An air and signal conduit runs along the outside of a robot arm, and at four places this part holds it off to the side of a link. Each place has a flat pad with two M6 threads, 15 mm apart, in a row parallel to the conduit. The conduit lies in a bought two-part holder with a foot of 62 × 30 mm and two M6 screws 46 mm apart, in a row square to the conduit, and its axis must pass at least 50 mm from the pad's screws. When the arm moves, the conduit can pull with about 150 N in any direction. Wet concrete dust is everywhere. One shape should serve all four places, which makes 1,200 a year.

A flat strip does the whole job: one end on the pad, the holder on the other. I cut it by laser from 6 mm S235, 96 × 30 mm, as wide as the holder's foot and ending flush with it.

The conduit's axis lies 56 mm from the pad's screws. That leaves 25 mm between their centres and the holder, enough for the heads and a key.

A 150 N pull square to the strip makes 8.4 N·m at the two 6.6 mm holes. Between and beside them 16.8 mm of width remains, so the stress is 8,400 / 101 = 83 MPa, about a third of yield.

The holder's screws go into threads in the strip. At 6 mm it gives M6 a full grip, and nobody has to hold a nut behind it. The strip is symmetrical and has no bend, so it fits all four places either way up. The corners have a 5 mm radius, and paint keeps the damp off.

CAD program (build123d, mm):

```python
"""Hose bracket."""

import math
from collections import namedtuple
from build123d import *

WAYS = {"+X": (1, 0, 0), "-X": (-1, 0, 0), "+Y": (0, 1, 0), "-Y": (0, -1, 0), "+Z": (0, 0, 1), "-Z": (0, 0, -1)}
PITCH = {3: 0.5, 4: 0.7, 5: 0.8, 6: 1, 8: 1.25, 10: 1.5, 12: 1.75, 16: 2, 20: 2.5}  # ISO 261
CLEAR = {3: 3.4, 4: 4.5, 5: 5.5, 6: 6.6, 8: 9, 10: 11, 12: 13.5, 16: 17.5, 20: 22}  # ISO 273, medium
STOCK = 3
LEAD_IN = 0.8
CENTRE = ((0, 0),)
Cut = namedtuple("Cut", "kind way level d depth at cored hole pitch drilled angle frame sunk", defaults=(CENTRE, False, 0, 0, 0, 140, Location(), 0))
Clamp = namedtuple("Clamp", "bore length height span flare", defaults=(0,))  # flare: how far a bell mouth reaches into the bore


def tapped(way, level, m, depth, at, pitch=0):
    return Cut("tap", way, level, m, depth, at, pitch=pitch or PITCH[m], drilled=depth + math.ceil(2 * (pitch or PITCH[m])))


def grid(du, dv, about=(0, 0)):
    return tuple(dict.fromkeys((about[0] + i * du / 2, about[1] + j * dv / 2) for i in (-1, 1) for j in (-1, 1)))


def spot(way, level, at=(0, 0)):
    """The place at "level" on an axis and "at" across it, with its z toward "way"."""
    point = list(at)
    point.insert("XYZ".index(way[1]), level)
    return Plane(tuple(point), x_dir=(0, 0, 1) if way[1] == "X" else (1, 0, 0), z_dir=WAYS[way]).location


def mouths(cut):
    return [cut.frame * spot(cut.way, cut.level, at) for at in cut.at]


CLAMP_WIDTH = 30
HOSE_CLAMP = Clamp(26, 62, 48, 46, 8)
BRACKET_T, BRACKET_REACH, BRACKET_TAIL, BRACKET_SPAN = 6, 56, 9, 15
BRACKET_CUTS = {"holder screws": tapped("+Z", BRACKET_T, 6, BRACKET_T + 2, grid(HOSE_CLAMP.span, 0, (BRACKET_REACH, 0)))}


def outline(points, radius=0):
    """A polygon with rounded corners."""
    with BuildSketch(mode=Mode.PRIVATE) as sketch:
        with BuildLine():
            Polyline(*points, close=True)
        make_face()
        if radius:
            fillet(sketch.vertices(), radius)
    return sketch.sketch


def disc(d, at=(0, 0)):
    with BuildSketch(mode=Mode.PRIVATE) as sketch, Locations(at):
        Circle(d / 2)
    return sketch.sketch


def oblong(width, height, radius=0, at=(0, 0)):
    a, b, c, d = grid(width, height, at)
    return outline((a, c, d, b), radius)


def across(axis, level):
    """The sketch plane square to an axis; its two coordinates are the other two, in the order x, y, z."""
    return {"X": Plane.YZ.offset(level), "Y": Plane.XZ.offset(-level), "Z": Plane.XY.offset(level)}[axis]


def prism(sketch, axis, start, end, draft=0, mode=Mode.ADD):
    """Extrudes a sketch along an axis, from one level to another."""
    way = WAYS[("+" if end > start else "-") + axis]
    face = (across(axis, start) * sketch).face()
    face = face if face.normal_at().dot(Vector(way)) > 0 else -face
    return extrude(face, abs(end - start), dir=way, taper=draft, mode=mode)


def spun(profile, place=Location(), radius=0, mode=Mode.ADD):
    """Revolves (radius, z) points, closed to the axis, about the z of "place"; "radius" rounds the corners between the ends."""
    points = list(dict.fromkeys([(0, profile[0][1]), *profile, (0, profile[-1][1])]))
    with BuildSketch(mode=Mode.PRIVATE) as sketch:
        add(outline(points))
        if radius:
            fillet([v for v in sketch.vertices() if any(math.dist((v.X, v.Y), p) < 1e-6 for p in profile[1:-1])], radius)
    return revolve(place * (Plane.XZ * sketch.sketch), Axis.Z.located(place), mode=mode)


def holes(d, axis, start, end, places):
    with BuildSketch(across(axis, start), mode=Mode.PRIVATE) as sketch, Locations(*places):
        Circle(d / 2)
    extrude(sketch.sketch, abs(end - start), dir=WAYS[("+" if end > start else "-") + axis], mode=Mode.SUBTRACT)


def pilot_d(cut):
    """The drill that goes ahead of a tap or a reamer."""
    return {"tap": round(cut.d - cut.pitch + 0.001, 1), "ream": cut.d - 0.2}.get(cut.kind, cut.d)


def cut_profile(cut):
    """Half the section of a hole or bore, from its mouth down to the point of the drill."""
    r, small = cut.d / 2, pilot_d(cut) / 2
    point = small / math.tan(math.radians(cut.angle / 2))
    if cut.kind == "seat":
        return ((r + LEAD_IN, 0), (r, -LEAD_IN), (r, -cut.depth))
    if cut.kind == "rim":
        return ((r + LEAD_IN + 1, 1), (r - 1, -LEAD_IN - 1))
    if cut.kind == "pocket":
        return ((r, STOCK), (r, -cut.depth))
    mouth = ((cut.sunk / 2 + 2, 2), (r, r - cut.sunk / 2)) if cut.sunk else ((r, 0),)
    if cut.kind == "drill":
        return (*mouth, (r, -cut.depth), (0, -cut.depth - point))
    return (*mouth, (r, -cut.depth), (small, -cut.depth), (small, -cut.drilled), (0, -cut.drilled - point))


def machine(cuts):
    """Takes a piece's machined faces, bores and holes out of it, in the order of its list."""
    cutters = []
    for cut in cuts.values():
        with BuildPart(mode=Mode.PRIVATE) as cutter:
            if cut.kind != "face":
                spun(cut_profile(cut))
            elif isinstance(cut.d, tuple):
                prism(oblong(*(cut.d[::-1] if cut.way[1] == "X" else cut.d)), "Z", 0, cut.depth + 1)
            else:
                prism(disc(cut.d + 2), "Z", 0, cut.depth + 1)
        cutters += [mouth * cutter.solid() for mouth in mouths(cut)]
    if cutters:
        add(cutters, mode=Mode.SUBTRACT)


tip = BRACKET_REACH + HOSE_CLAMP.length / 2
with BuildPart() as bracket:
    prism(oblong(tip + BRACKET_TAIL, CLAMP_WIDTH, 5, ((tip - BRACKET_TAIL) / 2, 0)), "Z", 0, BRACKET_T)
    holes(CLEAR[6], "Z", 0, BRACKET_T, grid(0, BRACKET_SPAN))
    machine(BRACKET_CUTS)

result = bracket.part
```
